A vacuum pump's vertical shaft floats on magnets. This part is the ring magnet that lifts the shaft's steel disc. It also holds the lower touchdown bearings, in which the shaft has 0.1 mm of radial play. Heights are in mm from the column's lower face, up positive.

- Column: recess 66 × 5 deep; three M4 threads on a 76 circle at 90°, 210° and 330°.
- Lower magnet: seats at −7, screwed through this part from below.
- Disc: 50 across, top at −7.3; its 17.5 hub rises through the centre.
- Coil: 44.8 × 31.2 × 8, 260 turns; leads leave upward at radius 21, 72°.
- Lift 14 N below 0.5 A; peaks reach 1.5 A.
- Two bearings, 24 × 5, from 0 to 10, on a setting ring ground to 0.8–1.2. Their retainer has three M2.5 screws on a 32 circle.
- Leads at radius 28.5 and 0, 45, 72, 112.5, 135, 180 and 270° need open ways 6 wide.
- Fore-vacuum, no grease; 1,000 a year.

The part has to be a magnet and a bearing housing at once. I turn it from S235, which carries flux well, mill the slots and holes, and nickel-plate it against rust.

A groove 31 to 45 mm across and 8.5 deep sinks the coil 0.5 mm below the pole faces. At 0.4 A the field is μ₀ · 260 · 0.4 / 0.6 mm = 0.22 T. Over 780 mm² of pole facing the disc, that lifts about 15 N.

The lead slots start at radius 25.5, just outside the disc's edge, so the poles above it stay whole. They are open to the rim, so the yoke comes off past the leads. One more slot through the groove's floor lets the coil's own leads out.

A 65.96 mm spigot centres the yoke within 0.02 mm, little of the shaft's 0.1 mm play. The 24 mm bearing seat ends in a 21 mm lip, which clears the hub. The boss stops at 9.7 mm, so even on the thinnest setting ring the bearings stand 0.1 mm proud and the retainer clamps them.

The model, in build123d:

```python
"""Upper yoke. Lifts the thrust disc, and houses the lower touchdown bearings. The coil goes in leads first, through the groove's floor.
The part is drawn with z = 0 at its pole faces, 7 mm below the column's lower face.
Sizes that end in _Z, and the z of cores and leads, are heights above the pump's underside."""

from collections import namedtuple
from build123d import *

PITCH = {2.5: 0.45, 3: 0.5, 4: 0.7, 5: 0.8, 8: 1.25}  # metric coarse threads
CLEAR = {2.5: 2.9, 3: 3.4, 4: 4.5, 5: 5.5, 8: 9}
TAP = {"cooler": 7, "port": 9.5, "casing": 10, "column": 7.5, "block": 12.5, "cover": 9.5,  # thread depths
       "upper retainer": 6.5, "lower retainer": 4.5, "board": 6.5, "rotor": 11, "balance": 6}
SLIP = 0.04
EDGE = 0.5
COLUMN_Z = 42
Core = namedtuple("Core", "z h d")
UPPER_SENSOR, UPPER_BEARING, MOTOR = Core(155, 4, 58), Core(128, 20, 59), Core(99, 16, 60)
LOWER_BEARING, LOWER_SENSOR = Core(74, 10, 61), Core(61, 4, 62)
Slots = namedtuple("Slots", "count tooth inner outer end_turns")
MOTOR_SLOTS = Slots(12, 3, 16.2, 23, 8)
TURNS_OUT = 25
COIL_OUT = 23
BEAD_D, BEAD_H, BEAD_R = 2.5, 2, 22  # thermistor, under the motor's end turns
BEAD_Z = MOTOR.z - MOTOR_SLOTS.end_turns - BEAD_H
LOW_RACE = (15, 24, 5)
LOW_LIP = 21
SETTING_T, CLAMP_GAP = 1, 0.3  # the setting ring is ground to suit, 0.8 to 1.2, until the disc drops as far each way
LOW_RETAINER_BOLTS = PolarLocations(32 / 2, 3)
LOW_RACE_Z = COLUMN_Z
LOW_RETAINER_Z = LOW_RACE_Z + 2 * LOW_RACE[2]
YOKE_D, YOKE_T, YOKE_FLANGE, YOKE_SPIGOT, BOSS_D = 84, 11, 7, 66, 40
THRUST_IN = 31
THRUST_OUT = 45
THRUST_DEPTH = 8.5
THRUST_COIL_H = 8
DISC_T = 4
AXIAL_GAP = 0.3
YOKE_BOLTS = PolarLocations(76 / 2, 3, 90)
WAY_R = 28.5
WAY_W = 6
EXIT_R = 21
THRUST_R = (THRUST_IN + THRUST_OUT) / 4
UPPER_YOKE_Z = COLUMN_Z - YOKE_FLANGE
DISC_Z = UPPER_YOKE_Z - AXIAL_GAP - DISC_T
LOWER_YOKE_Z = DISC_Z - AXIAL_GAP - YOKE_T
BOSS_H = LOW_RETAINER_Z - CLAMP_GAP - UPPER_YOKE_Z
Lead = namedtuple("Lead", "ref r angle z awg amps nets")
LINK_R = COIL_OUT - EDGE
PEAK_AMPS = 1.5
MOTOR_AMPS = 5.4
LEADS = {
    "Motor winding-1": Lead(None, TURNS_OUT, 270, MOTOR.z - 2, 22, MOTOR_AMPS / 2, "U U V V W W"),
    "Upper bearing winding-1": Lead("J4", TURNS_OUT, 0, UPPER_BEARING.z - 2, 26, PEAK_AMPS, "AX1 AX0 AX2 AY1 AY0 AY2"),
    "Lower bearing winding-1": Lead("J5", LINK_R, 45, LOWER_BEARING.z - 3.5, 26, PEAK_AMPS, "BX1 BX0 BX2 BY1 BY0 BY2"),
    "Thrust coil-1": Lead("J6", EXIT_R, 72, UPPER_YOKE_Z + THRUST_DEPTH, 26, PEAK_AMPS, "UP1 UP2"),
    "Thrust coil-2": Lead("J7", THRUST_R, 157.5, LOWER_YOKE_Z + YOKE_T - THRUST_DEPTH, 26, PEAK_AMPS, "DOWN1 DOWN2"),
    "Sensor winding-1": Lead("J8", LINK_R, 180, UPPER_SENSOR.z - 2, 28, 0.04, "EXC1 EXC2 SAX SAY GND"),
    "Sensor winding-2": Lead("J9", LINK_R, 112.5, LOWER_SENSOR.z - 2, 28, 0.04, "EXC1 EXC2 SBX SBY GND"),
    "Thermistor-1": Lead("J10", BEAD_R + BEAD_D / 2, 135, BEAD_Z + BEAD_H / 2, 28, 0.001, "TEMP GND"),
}
UP = (Align.CENTER, Align.CENTER, Align.MIN)
OUT = (Align.MIN, Align.CENTER)
WAYS = [lead.angle for lead in LEADS.values() if lead.z > DISC_Z]


def half_section(*corners):
    """The outline of a turned piece, as (diameter, height)."""
    Polygon(*[(d / 2, z) for d, z in corners], align=None)


def on(face, pattern):
    return [face.location * place for place in pattern]


def above(pattern, z):
    return on(Plane.XY.offset(z), pattern)


def tapped(size, depth):
    Hole(size / 2, depth)
    Hole((size - PITCH[size]) / 2, depth + 2 * PITCH[size])


def ring(outside, bore, height):
    with BuildPart() as part:
        Cylinder(outside / 2, height, align=UP)
        Hole(bore / 2)
    return part.part


def lead_ways(angles, r, floor=0):
    """Slots that are open to the rim, so that a yoke comes off past the leads and their plugs."""
    with BuildSketch(Plane.XY.offset(floor)) as ways, Locations([Rot(0, 0, angle) * Pos(r - WAY_W / 2, 0) for angle in angles]):
        SlotOverall(YOKE_D / 2, WAY_W, align=OUT)
    extrude(ways.sketch, YOKE_D, mode=Mode.SUBTRACT)


def yoke_holes():
    with YOKE_BOLTS:
        Hole(CLEAR[4] / 2)
    lead_ways(WAYS, WAY_R)


spigot, race, groove = YOKE_SPIGOT - SLIP, LOW_RACE_Z - SETTING_T - UPPER_YOKE_Z, ring(THRUST_OUT, THRUST_IN, THRUST_DEPTH)
with BuildPart() as yoke:
    with BuildSketch(Plane.XZ):
        half_section(
            (LOW_LIP, 0), (YOKE_D, 0), (YOKE_D, YOKE_FLANGE), (spigot, YOKE_FLANGE), (spigot, YOKE_T),
            (BOSS_D, YOKE_T), (BOSS_D, BOSS_H), (LOW_RACE[1], BOSS_H), (LOW_RACE[1], race), (LOW_LIP, race))
    revolve()
    add(groove, mode=Mode.SUBTRACT)
    yoke_holes()
    lead_ways([LEADS["Thrust coil-1"].angle], EXIT_R, THRUST_COIL_H)
    with Locations(above(LOW_RETAINER_BOLTS, BOSS_H)):
        tapped(2.5, TAP["lower retainer"])

result = yoke.part
```
